- Sits between a quadcopter's flat metal belly plate and the battery strapped beneath it; stops the pack from sliding and cushions it.
- Battery: 275 g, 42 mm wide, 106 mm long, up to 7 g in turns.
- Datum: midway between the four motors, y lengthwise.
- Two straps, 15 mm wide and 1 mm thick, lie between plate and battery at y = ±37.5.
- Eight flush screws with 6.7 mm heads, at (±13.4, ±5.5) and (±15.25, ±15.25), must be turned or taken out in the pits with the pad in place.
- 2,000 a year.

In a hard turn the rotors pull the plate away from the pack, which hangs in the straps with 0.275 x 7 x 9.81 = 19 N. Drawn tighter than that, they keep it pressed on the pad, which then holds it against drag and knocks from the side; so the pad needs grip and area more than strength. Natural rubber sheet with an adhesive back gives both, and a die cuts outline and holes in one stroke.

It is as wide as the battery, 42 mm, and 56 mm long, which leaves 2 mm to each strap. The straps pass through the same gap, so the pad must be thicker than their 1 mm or the pack would rest on them; I make it 2 mm.

Eight 7.2 mm holes lie over the screws. A hole for the key alone could be smaller, but then a screw could not come out without peeling the pad. At least 2 mm of rubber remains between holes and edge. The corners have a 3 mm radius, so they are slower to lift.

The model, in CadQuery:

```python
"""Battery pad."""

import cadquery as cq

BATTERY_W = 42
PAD_W, PAD_L, PAD_T, PAD_R, KEY_HOLE_D = BATTERY_W, 56, 2, 3, 7.2
STACK = 30.5  # the standard M3 square of flight controllers
ROOT_SCREW = (13.4, 5.5)
QUARTERS = ((1, -1), (-1, -1), (-1, 1), (1, 1))
STACK_SCREWS = [(STACK / 2 * x, STACK / 2 * y) for x, y in QUARTERS]
ROOT_SCREWS = [(ROOT_SCREW[0] * x, ROOT_SCREW[1] * y) for x, y in QUARTERS]

pad = (
    cq.Workplane("XY")
    .box(PAD_W, PAD_L, PAD_T, centered=(True, True, False))
    .edges("|Z")
    .fillet(PAD_R)
    .faces(">Z")
    .workplane(origin=(0, 0, PAD_T))
    .pushPoints(ROOT_SCREWS + STACK_SCREWS)  # a key reaches these through it, to change an arm
    .hole(KEY_HOLE_D)
)

result = pad
```
